- The job: the load deck of a wooden toy lorry, on which blocks are stacked over three pegs.
- Lengths run back from the floor of a groove in the headboard, which houses the front end. The groove is 5 mm deep, 11.6 mm high and open at both sides; the headboard is 52 mm wide, to finish flush.
- Below: a beam on the centre line, with a flat top 14 mm wide, ending at 166.5 mm.
- Pegs: 6.9 mm diameter, at 33, 88.5 and 144 mm on the centre line.
- Blocks reach up to 27.7 mm from a peg's centre as they turn.
- A 20 kg child may lean 200 N on any edge.
- Room behind: up to 200 mm from the datum.
- Indoors, wiped with a damp cloth; 5,000 a year.

A plank of beech does this, routed from planed strip, sanded and varnished. It is 11.5 mm thick, a 0.1 mm push fit in the groove, and 52 mm wide to sit flush with the headboard.

The grain runs lengthwise, so the plank is glued to the beam over only 14 mm across the grain and can swell freely outside that. The price is that the sides overhang by 19 mm across the grain. If 200 N at the edge spreads over 50 mm of length, the stress is 200 × 19 / (50 × 11.5² / 6) = 3.4 MPa, about half what beech bears that way. The rear corners, with less wood beside them, need a test.

The length of 179.5 mm puts the tail 35.5 mm behind the last peg, beyond any block's corner. Peg holes are 7 mm, for glue. Edges are rounded to 2 mm and the rear corners to 5 mm, but the side edges' rounding runs out 6 mm from the front end, so that the housed joint closes cleanly.

The model, in CadQuery:

```python
"""Bed. x from the end that is housed in the headboard, underside at z = 0."""

import cadquery as cq

LENGTH = 260
CAB_BACK_X = 75
BED_W, BED_T, BED_CORNER_R, BOARD_EDGE_R = 52, 11.5, 5, 2
HEAD_T = 10.5
GROOVE_DEPTH = 5  # the bed is pushed home against its floor
SHOULDER = 7  # the eased edges stop this far from the housed joint
PILOT_R = 8  # they run out on the curve of the cutter's pilot
PEG_FIRST_X = 113.5
PEG_PITCH = 55.5
PEG_SOCKET_D = 7
BED_X = CAB_BACK_X + HEAD_T - GROOVE_DEPTH
BED_L = LENGTH - BED_X
PEG_X = [PEG_FIRST_X + i * PEG_PITCH for i in range(3)]
BED_EASE_X = GROOVE_DEPTH + SHOULDER


def run_out():
    """The hollow in which an eased edge ends: about z, under a face at z = 0."""
    return (
        cq.Workplane("XZ")
        .lineTo(PILOT_R + BOARD_EDGE_R, 0)
        .threePointArc(
            (
                PILOT_R + BOARD_EDGE_R * (1 - 0.5**0.5),
                -BOARD_EDGE_R * (1 - 0.5**0.5),
            ),
            (PILOT_R, -BOARD_EDGE_R),
        )
        .lineTo(0, -BOARD_EDGE_R)
        .close()
        .revolve(360, (0, 0, 0), (0, 1, 0))
    )


bed = (
    cq.Workplane("XY")
    .box(BED_L, BED_W, BED_T, centered=(False, True, False))
    .edges("|Z and >X")
    .fillet(BED_CORNER_R)
    .faces("|Z")
    .edges("not <X")
    .fillet(BOARD_EDGE_R)
)

# square where it is housed
bed = bed.union(
    cq.Workplane("XY").box(BED_EASE_X, BED_W, BED_T, centered=(False, True, False))
)

top_hollow = run_out()
bottom_hollow = top_hollow.rotate((0, 0, 0), (1, 0, 0), 180)
for y in (-BED_W / 2 - PILOT_R, BED_W / 2 + PILOT_R):
    bed = bed.cut(top_hollow.translate((BED_EASE_X, y, BED_T)))
    bed = bed.cut(bottom_hollow.translate((BED_EASE_X, y, 0)))

pegs = (
    cq.Workplane("XY")
    .pushPoints([(x - BED_X, 0) for x in PEG_X])
    .circle(PEG_SOCKET_D / 2)
    .extrude(BED_T)
)

result = bed.cut(pegs)
```
